- Holds an outside stop button and a master switch below the surface of a drone's wing-like body.
- Datum: centre of the opening; x outboard is negative, y aft.
- Opening in the 1.5 mm upper skin: 70 mm across, 120 mm fore and aft, with 10 mm corners. The skin slopes and curves.
- M4 threads under the skin at (±44, ±48).
- Both switches: 16 mm threaded stems, 28 mm long, with nuts behind. The button is 30 mm across and 27 mm high; the other is 18 mm across and flat.
- Used with gloves.
- Rain must drain through a 7 mm bore hose to the belly. The aircraft parks about 8 degrees nose up.
- Switches must be removable for service.
- Build rate: 6 a year.

A level floor, a sloping rim and a drain stub in one watertight piece suit sintered PA12; at six a year a mould isn't worth making.

The floor lies 30 mm under the skin at the centre, so the 27 mm button ends about level with the surface. The switches stand 52 mm apart, which leaves 28 mm between them for a gloved finger. Their holes are 16.4 mm, in a 2 mm floor that the nuts clamp.

The pocket clears the opening by 0.5 mm all round. Its rim is 2.4 mm thick, follows the skin and overlaps it by 16 mm, with four 4.5 mm holes for the screws. The whole well lifts out with its switches.

Parked nose up, water runs aft, so the drain sits in the rear outboard corner. Its 7 mm stub, 12 mm long below the floor with a 4 mm bore, takes the hose.

CAD program (CadQuery, mm):

```python
"""Switch well. Sunk in the skin, and drained by a hose through the belly. It lifts out with its switches.

Drawn in its place on the aircraft: x from the centre line, y aft from the nose, z up from the ground. The centre of the opening lies at x = -798, y = 1560."""

import math
import cadquery as cq

SKIN = 1.5  # sandwich: 160 g twill at 45 degrees each side of 1.2 foam, 0.75 kg/m2; glass plies replace the core at edges and screws
BOND = 0.15
NUT_PLATE_D = 18
LAP = 0.1  # between sheets that lie on each other
CLEAR = {3: 3.4, 4: 4.5, 5: 5.5, 6: 6.6, 8: 9}  # ISO 273 medium
JOINT_X, WING_TIP_X = 1300, 3510
BODY_ROWS = [
    (0, 0, 2900, 790, 960, 298, 238),
    (100, 64, 2894, 791, 960, 296, 232),
    (200, 215, 2874, 797, 962, 288, 217),
    (350, 495, 2820, 826, 967, 256, 199),
    (520, 835, 2730, 878, 974, 200, 181),
    (705, 1150, 2618, 930, 981, 144, 165),
    (900, 1400, 2525, 967, 986, 101, 137),
    (1100, 1590, 2488, 984, 988, 69, 92),
    (JOINT_X, 1735, 2535, 990, 990, 56, 56),
]  # NACA four-digit thickness
WING_ROWS = [BODY_ROWS[-1], (WING_TIP_X, 3170, 3788, 1102, 1156, 32, 32)]  # 5 degrees of washout trim the tailless wing
WELL_AT, WELL, WELL_DEPTH, WELL_WALL, WELL_SCREW_Y = (-798, 1560), (70, 120), 30, 2, 48  # by the right leading edge: the wing lies between hand and propeller, the exhaust blows to the left
WELL_SWITCHES_Y, WELL_DRAIN = (-24, 28), (-21, 48)  # stop button and master switch
VENT_D = 6
BIG_STEM_D = 16
LEG_COVER_T = 2.4
COVER_LAP = 16


def lerp(a, b, f):
    return a + (b - a) * f


def spaced(a, b, n):
    return [lerp(a, b, k / n) for k in range(n + 1)]


def fair(xs, ys, first, last):
    """A draughtsman's spline through the points, with the given slopes at its ends."""
    n = len(xs) - 1
    h = [b - a for a, b in zip(xs, xs[1:])]
    d = [(b - a) / w for a, b, w in zip(ys, ys[1:], h)]
    m = [first, *d[1:], last]
    for _ in range(40):
        for i in range(1, n):
            m[i] = (3 * (h[i] * d[i - 1] + h[i - 1] * d[i]) - h[i] * m[i - 1] - h[i - 1] * m[i + 1]) / (2 * (h[i - 1] + h[i]))

    def value(x):
        i = min(max(sum(p <= x for p in xs) - 1, 0), n - 1)
        t = (x - xs[i]) / h[i]
        return (1 + 2 * t) * (1 - t) ** 2 * ys[i] + t * t * (3 - 2 * t) * ys[i + 1] + h[i] * t * (1 - t) * ((1 - t) * m[i] - t * m[i + 1])

    return value


def slopes(a, b):
    return [(q - p) / (b[0] - a[0]) for p, q in zip(a[1:], b[1:])]


def naca(u):
    """Share of the full thickness at u squared of the chord."""
    return 2.969 * u - 1.26 * u**2 - 3.516 * u**4 + 2.843 * u**6 - 1.036 * u**8


PLACES, *COLUMNS = zip(*BODY_ROWS)
CURVES = [fair(PLACES, column, 0, last) for column, last in zip(COLUMNS, slopes(*WING_ROWS))]


def row(x):
    return [curve(abs(x)) for curve in CURVES]


def outer(x, u):
    """The point on the upper side of the body; u runs from nose to tail."""
    nose, tail, z0, z1, up, _ = row(x)
    return x, lerp(nose, tail, u * u), lerp(z0, z1, u * u) + up * naca(u) + lerp(LAP, SKIN + BOND / 2, u * u)


def normal(x, u):
    p = cq.Vector(*outer(x + 0.01, u)) - cq.Vector(*outer(x - 0.01, u))
    q = cq.Vector(*outer(x, u + 1e-5)) - cq.Vector(*outer(x, u - 1e-5))
    return p.cross(q).normalized()


def point(x, u, depth):
    """The same, at a depth under the surface."""
    n = normal(x, u)
    n = cq.Vector(0, n.y, n.z)
    return cq.Vector(*outer(x, u)) - n * (depth / n.dot(n))


def u_at(x, y):
    """Where the section reaches this y."""
    nose, tail, *_ = row(x)
    return math.sqrt(max(y - nose, 0) / (tail - nose))


def section(x, depth):
    y, length = WELL_AT[1], WELL[1]
    us = spaced(u_at(x, y - length), u_at(x, y + length), 20)
    return cq.Edge.makeSpline([point(x, u, depth) for u in us], parameters=list(range(len(us))))


def layer(upper, lower):
    """The sheet between two depths, lofted through sections around the well."""
    wires = []
    for x in spaced(WELL_AT[0] - WELL[0], WELL_AT[0] + WELL[0], 6):
        top, under = section(x, upper), section(x, lower)
        wires.append(
            cq.Wire.assembleEdges(
                [
                    top,
                    cq.Edge.makeLine(top.endPoint(), under.endPoint()),
                    under,
                    cq.Edge.makeLine(under.startPoint(), top.startPoint()),
                ]
            )
        )
    return cq.Workplane(obj=cq.Solid.makeLoft(wires))


def well_opening(grow=0, z=0):
    """An upright cutter with round corners."""
    return (
        cq.Workplane("XY", origin=(*WELL_AT, z))
        .rect(WELL[0] + 2 * grow, WELL[1] + 2 * grow)
        .extrude(1500)
        .edges("|Z")
        .fillet(10 + grow)
    )


x, y = WELL_AT
floor = round(outer(x, u_at(x, y))[2]) - WELL_DEPTH
floor_plane = cq.Plane(origin=(x, y, floor))

well = (
    layer(-LAP - LEG_COVER_T, WELL_DEPTH + 15)
    .intersect(well_opening(COVER_LAP, floor - WELL_WALL))
    .cut(layer(-LAP, WELL_DEPTH + 20).cut(well_opening(-0.5)))
    .cut(well_opening(-0.5 - WELL_WALL, floor))
)

drain = cq.Workplane(floor_plane).center(*WELL_DRAIN)
well = well.union(drain.circle((VENT_D + 1) / 2).extrude(-14))
well = well.cut(drain.circle((VENT_D - 2) / 2).extrude(-14))

well = well.cut(
    cq.Workplane(floor_plane)
    .pushPoints([(0, switch_y) for switch_y in WELL_SWITCHES_Y])
    .circle((BIG_STEM_D + 0.4) / 2)
    .extrude(5, both=True)
)

# Holes square to a curved sheet.
for a in (1, -1):
    for b in (1, -1):
        screw_x = x + a * (WELL[0] + NUT_PLATE_D) / 2
        u = u_at(screw_x, y + b * WELL_SCREW_Y)
        spot = cq.Plane(origin=outer(screw_x, u), normal=normal(screw_x, u))
        well = well.cut(cq.Workplane(spot).circle(CLEAR[4] / 2).extrude(5, both=True))

result = well
```
